Two angular contact bearings carry the thrust of a ball screw, and their outer rings must be clamped in a block. Distances z run outward from the outer ring's face.

- Outer ring: 40 mm outside. The inner ring beside it turns and is 25 mm outside.
- Block: the 40 mm bearing bore opens at z 3 into a recess 65 mm across, which ends at the block's face at z 14. Four M5 threads, 12 deep, stand on a 51 mm circle in the recess floor.
- A plate with a 40 mm bore, 8 thick, lies on the block's face and must be centred on the screw.
- A 32 x 7 lip seal runs on a 22 mm ring from z 0 to 14. Beyond it a 28 mm locknut turns.
- Screw thrust reaches 3,825 N.
- Nothing but the bored plate may rest on the block's face.
- 300 are needed a year.

One turned ring can clamp the bearings, hold the seal and centre the plate, since all three share the screw's axis. I turn it from C45 bar, drill it and blacken it.

The inner spigot is 3.5 long in a 3 mm space. The flange therefore stays 0.5 clear of the block, and the screws press on the bearing ring instead of the recess floor. Thrust adds 3,825 / 4 = 956 N to each M5, or 67 MPa on 14.2 mm².

The flange is 64 across and ends at z 13.8, just under the block's face. Counterbores 5.2 deep sink the heads and leave 5.1 of steel under them.

The outer spigot, 39.96 across, reaches 3 mm into the plate's bore. Inside, a 32 mm bore takes the seal against a 3 mm lip and clears the locknut by 2 mm all round. The lip's 27 mm hole stays 1 mm off the turning inner ring.

The model, in CadQuery:

```python
"""Bearing retainer. z = 0 bears on the outer ring, with the flange 0.5 clear of the block; the far spigot centres the motor plate."""

from math import cos, radians, sin
import cadquery as cq

LEAD_IN = 0.5
CLEARANCE = {3: 3.4, 4: 4.5, 5: 5.5, 6: 6.6, 8: 9}
COUNTERBORE = {5: (9.5, 5.2), 6: (11, 6.5), 8: (14, 13)}
SEAL_D = 32
SEAL_LIP_D = 27
RETAINER_D, RETAINER_PCD, RETAINER_FLANGE, RETAINER_L, RETAINER_PILOT = 64, 51, (3.5, 13.8), 17, 39.96  # one diameter of grip under each screw
RETAINER_LIP = 3
RETAINER_HOLES = [(RETAINER_PCD / 2 * cos(radians(a)), RETAINER_PCD / 2 * sin(radians(a))) for a in range(0, 360, 90)]


def turned(profile):
    """Revolves corners (radius, z) about the z axis."""
    return cq.Workplane("XZ").polyline(profile).close().revolve(360, (0, 0), (0, 1))


pilot, rim, c = RETAINER_PILOT / 2, RETAINER_D / 2, LEAD_IN
seal, lip = SEAL_D / 2, SEAL_LIP_D / 2
low, high = RETAINER_FLANGE
retainer = turned([(lip, 0), (pilot - c, 0), (pilot, c), (pilot, low), (rim - c, low), (rim, low + c), (rim, high - c), (rim - c, high),
                   (pilot, high), (pilot, RETAINER_L - c), (pilot - c, RETAINER_L),
                   (seal + c, RETAINER_L), (seal, RETAINER_L - c), (seal, RETAINER_LIP), (lip, RETAINER_LIP)])
retainer = (
    retainer.copyWorkplane(cq.Workplane("XY", origin=(0, 0, high)))
    .pushPoints(RETAINER_HOLES)
    .cboreHole(CLEARANCE[5], *COUNTERBORE[5])
)

result = retainer
```
